- Two per robot, 800 a year: each holds a small servo motor and lets a fitter tension its toothed belt.
- Datum: motor axis; u along the belt, v across it.
- Motor: 40 mm square, 30 mm pilot standing 2.5 mm out, two M4 threads diagonally on a 46 mm circle.
- Casting: M4 threads at u = ±11, v = ±31, beside an opening 47 mm high in v.
- The motor must shift 2 mm either way along u.
- A pulley, 38 mm across, turns 7 mm from the casting's face at the nearer motor.
- The next motor's axis is 47.5 mm away along u.
- Peak belt force about 41 N, besides the tension; dry, closed room.

The motor has to slide with its pilot still held, so the plate moves and the casting's threads stay put. Four slots, 4.5 mm wide with 4 mm between end centres, give the 2 mm each way.

A flat profile suits the laser. Mild steel 3 mm thick takes the whole 2.5 mm pilot in a 30.3 mm hole. Low motor screws end 5.2 mm from the casting, under the pulley's 7 mm.

The plate is 78 mm long across the belt, enough to bridge the opening and reach both rows of threads. At 44 mm wide it would leave 3.5 mm to its neighbour in mid-travel. That is too little: the two plates can shift 2 mm each towards one another, and would then overlap by 0.5 mm, so one motor couldn't use its full travel. The plate is therefore 42 mm wide, which leaves 5.5 mm in mid-travel and 1.5 mm when both have shifted, with 2.5 mm of steel outside the motor's screw holes. It is tumbled to take off the cut edge, then zinc plated.

The model, in CadQuery:

```python
"""Motor plate. Its slots tension the belt."""

import cadquery as cq

CLEAR = {3: 3.4, 4: 4.5, 5: 5.5, 6: 6.6, 8: 9, 10: 11, 12: 13.5, 16: 18}  # ISO 273, medium, but for M16, which has 17.5 there

WRIST_SERVO_PILOT, WRIST_SERVO_CIRCLE = 30, 46
MOTOR_PLATE_THICK = 3
MOTOR_PLATE, MOTOR_PLATE_HOLE, MOTOR_PLATE_SLOTS, SLOT_TRAVEL = (42, 78), WRIST_SERVO_PILOT + 0.3, (22, 62), 4  # 42 wide, it clears the next plate, 47.5 away, when both shift 2 towards one another

plate = (
    cq.Workplane("XY")
    .rect(*MOTOR_PLATE)
    .extrude(MOTOR_PLATE_THICK)
    .edges("|Z")
    .fillet(4)
    .faces(">Z")
    .workplane(origin=(0, 0, 0))
    .hole(MOTOR_PLATE_HOLE)
    .polarArray(WRIST_SERVO_CIRCLE / 2, 45, 360, 2)
    .hole(CLEAR[4])
    .faces(">Z")
    .workplane(origin=(0, 0, 0))
    .rarray(*MOTOR_PLATE_SLOTS, 2, 2)
    .slot2D(SLOT_TRAVEL + CLEAR[4], CLEAR[4])
    .cutThruAll()
)

result = plate
```
